A piezo spray disc sits in a soft silicone ring, and the ring in a round cup. This part closes the cup and keeps the ring squeezed for years. Datum: the disc's axis, on the cup's front edge.

- Cup: 19.2 mm inside, 22 mm outside, 3 mm deep. The free ring is 3.6 mm thick over its two sealing beads, which are 14.8 mm across; it must end up at 3 mm.
- Two bosses, 4.2 mm across, flush with the cup's edge, 12.9 mm to each side, for 1.7 x 8 screws with 3.2 mm heads.
- The ring's collar, 9 mm across, stands out through the middle by 1.1 mm, with a funnel in it.
- Two thin wires leave the ring 5.5 mm above the axis.
- Occasional damp from fragrance.
- 50,000 a year.

The squeeze must not fade, so stiffness and low creep matter more than looks. Glass-filled polypropylene offers both and bears the fragrance. The part is a flat moulding, 2.4 mm thick.

Its disc is 22 mm across, like the cup, and bears on the cup's edge and on both bosses in one plane. Tightening therefore ends at a hard stop. The ring is squeezed to 3 mm, 0.3 mm at each bead, however hard the screws are driven. Behind the plate 5.6 mm of each screw is left for the boss.

The screw ears are 5 mm wide, with 2 mm clearance holes and rounded corners where they meet the disc, since they bend there when the ring pushes back. The middle hole is 9.6 mm, which clears the collar by 0.3 mm a side. A slot 3 mm wide runs up from it to let the wires straight out.

The part in CadQuery (millimetres):

```python
"""Disc retainer."""

import cadquery as cq

ROOM = 0.3
CLEAR_D = 2
BOSS_D = 4.2
RETAINER_SCREW_X = 12.9
SEAT_D = 19.2
SEAT_WALL = 1.4
RING_COLLAR_D = 9
RETAINER_T = 2.4
LEAD_R = 5.55


def pair(x, z):
    return [(-x, z), (x, z)]


slot_h = BOSS_D + 0.8
ears = cq.Workplane("XY").slot2D(2 * RETAINER_SCREW_X + slot_h, slot_h).extrude(RETAINER_T)

lead_slot = (
    cq.Workplane("XY")
    .box(3, 5, RETAINER_T, centered=(True, True, False))
    .edges("|Z")
    .fillet(0.8)
    .translate((0, LEAD_R - 1.5, 0))
)

retainer = (
    cq.Workplane("XY")
    .circle(SEAT_D / 2 + SEAT_WALL)
    .extrude(RETAINER_T)
    .union(ears)
    .edges("|Z")
    .filter(lambda e: 9 < abs(e.Center().x) < 11 and abs(e.Center().y) > 1)
    .fillet(1.5)
    .faces(">Z")
    .workplane(origin=(0, 0, RETAINER_T))
    .pushPoints(pair(RETAINER_SCREW_X, 0))
    .hole(CLEAR_D)
    .faces(">Z")
    .workplane(origin=(0, 0, RETAINER_T))
    .hole(RING_COLLAR_D + 2 * ROOM)  # the funnel and the ring's collar pass here
    .cut(lead_slot)  # way out for the disc's leads
)

result = retainer
```
